This is the housing of a sewer camera's panning head. Datum: the centre of the head on the pan axis; x along that axis, y up, z forward.

- It turns between two cheeks 47 mm apart, with a 0.4 mm thrust washer on each side. The wall behind it is 43 mm from the axis, and meets the cheeks in round corners of 5.2 mm.
- On each side an 8 mm trunnion enters, with a bearing of 12 x 3.5 mm, a 0.5 mm back-up ring and a seal that needs 2 mm.
- Inside: a zoom camera 26 mm wide and 28 mm high, its motor behind it on a frame with two M2 screws into the floor at x = 0, y = ±17.5, and a 33 mm gear on the pan axis between x = 13.3 and 16.8.
- A front bezel closes it at z = 22, with M2 screws at x = ±19.8, y = ±23.
- A 2 mm stop pin sits in the wall on the +x side, 8 mm above the pan axis.
- 5 m of water, knocks on pipe walls; 150 a year.

The side walls come first. Bearing, back-up ring and seal stack up to 3.5 + 0.5 + 2 = 6 mm, and the gear needs the inside to reach x = 17. So the head is 46 mm wide, which leaves 0.2 mm beside the two washers.

It is milled from 6061. One pocket from the front, 34 x 46 mm and 49 mm deep, takes camera, frame and motor as a unit. Its 5.2 mm corners suit a 10 mm cutter.

Top and bottom bulge to y = ±30, which gives the pocket's short sides a wall of up to 7 mm. The back is rounded to 39.5 mm about the pan axis, so it clears the flat of the wall behind by 3.5 mm at any angle. In that wall's round corners the head's side edges pass with only 0.2 mm, or 0.1 mm once the side play is used up. Break these edges by 0.5 mm, which leaves at least 0.25 mm.

Both bearing seats are plain 12 mm bores right through the walls, with a small chamfer that leads the seals in. Round the pocket's mouth lies a groove for a 1 mm O-ring, inside the four bezel screws.

The part in CadQuery (millimetres):

```python
"""Head. Its z looks forward and its y up."""

import cadquery as cq

SIDES = (1, -1)
PITCH = {1.6: 0.35, 2: 0.4, 2.5: 0.45, 3: 0.5, 4: 0.7, 5: 0.8, 6: 1, 8: 1.25}
PRESS = 0.02
MINI_PRESS = 0.005
GROOVE = {2: (2.7, 1.55), 1.5: (2, 1.15), 1: (1.6, 0.75)}  # cord: width, depth
BEARINGS = {"6904": (20, 37, 9), "6902": (15, 28, 7), "7903": (17, 30, 7), "6804": (20, 32, 7), "6803": (17, 26, 5), "6802": (15, 24, 5), "MR128": (8, 12, 3.5)}
PAN_MOUTH = 0.25
HEAD_HALF, HEAD_EDGE, HEAD_CROWN, HEAD_Z, HEAD_SWING_R = 23, 26, 30, (-34, 22), 39.5
HEAD_POCKET, HEAD_FLOOR, HEAD_SEAL = (34, 46, 5.2), -27, (37.6, 49.6, 7)
BEZEL_SCREWS = [(s * 19.8, y) for s in SIDES for y in (-23, 23)]
FRAME_SCREW_Y = 17.5
PAN_STOP_R = 8
PAN_STOP_PIN = (2, 6)


def tap(part, points, z, d, depth):
    """Blind tapped holes, down from z; the tap drill goes two pitches further."""
    return (
        part.copyWorkplane(cq.Workplane("XY", origin=(0, 0, z)))
        .pushPoints(points)
        .hole(d, depth)
        .pushPoints(points)
        .hole(round(d - PITCH[d] + 0.001, 2 if d < 3 else 1), depth + 2 * PITCH[d])
    )


def slab(z, size, amount, r):
    """A rectangle with corners of radius r, extruded from z."""
    return cq.Workplane("XY", origin=(0, 0, z)).rect(*size).extrude(amount).edges("|Z").fillet(r)


def seal_groove(z, path, cord):
    """The groove of an O-ring that lies along a rounded rectangle (width, height, radius)."""
    (w, h, r), (wide, deep) = path, GROOVE[cord]
    outer = slab(z, (w + wide, h + wide), -deep, r + wide / 2)
    inner = slab(z, (w - wide, h - wide), -deep, r - wide / 2)
    return outer.cut(inner)


(back, front), bore = HEAD_Z, BEARINGS["MR128"][1] - MINI_PRESS
wall = HEAD_HALF - HEAD_POCKET[0] / 2

head = (
    cq.Workplane("XY", origin=(0, 0, back))
    .moveTo(-HEAD_HALF, -HEAD_EDGE)
    .threePointArc((0, -HEAD_CROWN), (HEAD_HALF, -HEAD_EDGE))
    .lineTo(HEAD_HALF, HEAD_EDGE)
    .threePointArc((0, HEAD_CROWN), (-HEAD_HALF, HEAD_EDGE))
    .close()
    .extrude(front - back)
    .edges("|Z")
    .fillet(2)
)
head = head.intersect(cq.Workplane("YZ").circle(HEAD_SWING_R).extrude(HEAD_HALF, both=True))
head = head.cut(slab(HEAD_FLOOR, HEAD_POCKET[:2], front - HEAD_FLOOR, HEAD_POCKET[2]))
head = head.cut(seal_groove(front, HEAD_SEAL, 1))
head = tap(head, BEZEL_SCREWS, front, 2, 6)
head = tap(head, [(0, s * FRAME_SCREW_Y) for s in SIDES], HEAD_FLOOR, 2, 4.3)
for s in SIDES:
    side = cq.Plane(origin=(s * HEAD_HALF, 0, 0), xDir=(0, 1, 0), normal=(s, 0, 0))
    head = (
        head.copyWorkplane(cq.Workplane(side))
        .pushPoints([(0, 0)])
        .cskHole(bore, bore + 2 * PAN_MOUTH, 90, depth=wall)
    )
head = (
    head.copyWorkplane(cq.Workplane("YZ", origin=(HEAD_HALF, 0, 0)))
    .pushPoints([(PAN_STOP_R, 0)])
    .hole(PAN_STOP_PIN[0] - PRESS, wall)
)

result = head
```
